- This pin passes the operator's effort to the spring drive of a medium-voltage switch. It pushes the carrier one way to charge the springs and the other way to release them. At the start of a pull it also lifts the pawl that holds the switch closed.
- Datum: the outer face of the arm that carries it, 56.5 mm from the shaft's axis. Depths inward from there:
  - arm, with a 10.2 mm hole: 0 to 6 mm
  - carrier's cheek, to be pushed over its full thickness: 6.5 to 16.5 mm
  - pawl: 18.5 to 33.5 mm
  - end of another pin, which lifts the same pawl from the far side: 28.5 mm
- A link sweeps past 2.5 mm outside the datum face.
- Load: a jammed handle puts 115 N m on the arm, so 115 / 0.0565 = 2.0 kN on the cheek.
- Yearly need: 2,000.

One pin has to push a cheek and reach a pawl behind it, without touching a second pin that comes the other way. A plain length of 10 mm bright bar does both. It is parted off and chamfered on the lathe, then welded into the arm.

- **Length 26.5 mm:** from the arm's outer face it crosses the whole cheek and overlaps the pawl by 8 mm. It stops 2 mm short of the opposing pin.
- **No head:** the outer end is flush with the arm, because a link passes only 2.5 mm away.
- **Diameter 10 mm:** the 2.0 kN acts at mid-cheek, 5.5 mm from the arm's face. That is 11.2 N m on a section modulus of 98 mm³, or about 114 MPa. S355 takes this with a factor of three and still welds readily.

The bright-drawn surface needs no machining where the pin bears on cheek and pawl.

CAD program (OpenSCAD, mm):

```openscad
// Drive pin.

$fn = 96;

ARM_Y = 314.5;
ARM_T = 6;
DRIVE_PIN_D = 10;
TRIP_T = 4;
TRIP_BAR_Y = 268;
LIFT_PIN_L = 22;
TRIP_NOSE_Y = TRIP_BAR_Y + TRIP_T;

// A round pin along z, both ends chamfered by lead.
module pin(d, length, lead = 0.5) {
    r = d / 2;
    rotate_extrude()
        polygon([
            [0, 0],
            [r - lead, 0],
            [r, lead],
            [r, length - lead],
            [r - lead, length],
            [0, length]
        ]);
}

module drive_pin() {
    pin(DRIVE_PIN_D, ARM_Y + ARM_T - TRIP_NOSE_Y + TRIP_T / 2 - LIFT_PIN_L - 2, lead = 0.5);
}

drive_pin();
```
